- Four of these guide a thin aluminium slide that moves up and down in a pocket on a rack's outer wall, and stop it at the ends of its travel.
- Datum: the wall's outer face, with depths measured inward.
- Pocket floor: depth 4 mm. Nothing may stand out of the wall.
- Slide: a web from depth 1.5 to 3.1 mm, with slots 8 mm wide, each closed at one end. Around them, the outer side is relieved to 14 mm wide.
- Fixing: an M3 countersunk screw, 90 degrees, head 6.72 mm, into the pocket floor.
- Looseness in and out: about 0.2 mm.
- Load: 7 N of weight and spring at the lower stops, with a small knock at each lift.
- No grease; washed in water, dried at 60 °C.
- 4,000 a year.

One grooved disc can guide the web in both directions and keep it from falling out. In acetal it runs dry against anodised aluminium and softens the knock at the end of travel.

It is 4 mm high, so it fills the pocket and ends flush with the wall. The groove runs from depth 1.4 to 3.2 mm: 1.8 mm for a 1.6 mm web, which gives the 0.2 mm of play. Below it, a 0.8 mm flange fits in the 0.9 mm between web and pocket floor.

The neck is 7.7 mm in the 8 mm slot; the flanges are 13 mm, and the outer one runs in the 14 mm relief. The slot's open end lets the bush slide in before the screw is fitted.

The countersink sinks the head flush and leaves almost 2 mm of neck around it. Everything is turned about one axis in one chucking, which suits 4,000 pieces a year.

CAD program (build123d, mm):

```python
"""Guide bush."""

from build123d import *

CLEARANCE = {3: 3.4, 4: 4.5}
SUNK_HEAD = 6.72
POCKET_DEPTH = 4
REBATE_DEPTH = 1.5
WEB_T = 1.6
BUSH_D, BUSH_FLANGE_D, WEB_PLAY = 7.7, 13, 0.2
BUSH_FLANGE_T, BUSH_GROOVE_W = REBATE_DEPTH - WEB_PLAY / 2, WEB_T + WEB_PLAY
STANDING = (Align.CENTER, Align.CENTER, Align.MIN)

with BuildPart() as bush:
    with Locations((0, 0, -POCKET_DEPTH)):
        Cylinder(BUSH_FLANGE_D / 2, POCKET_DEPTH, align=STANDING)
    with BuildSketch(Plane.XY.offset(-BUSH_FLANGE_T)):
        Circle(BUSH_FLANGE_D / 2)
        Circle(BUSH_D / 2, mode=Mode.SUBTRACT)
    extrude(amount=-BUSH_GROOVE_W, mode=Mode.SUBTRACT)
    CounterSinkHole(CLEARANCE[3] / 2, SUNK_HEAD / 2, counter_sink_angle=90)

result = bush.part
```
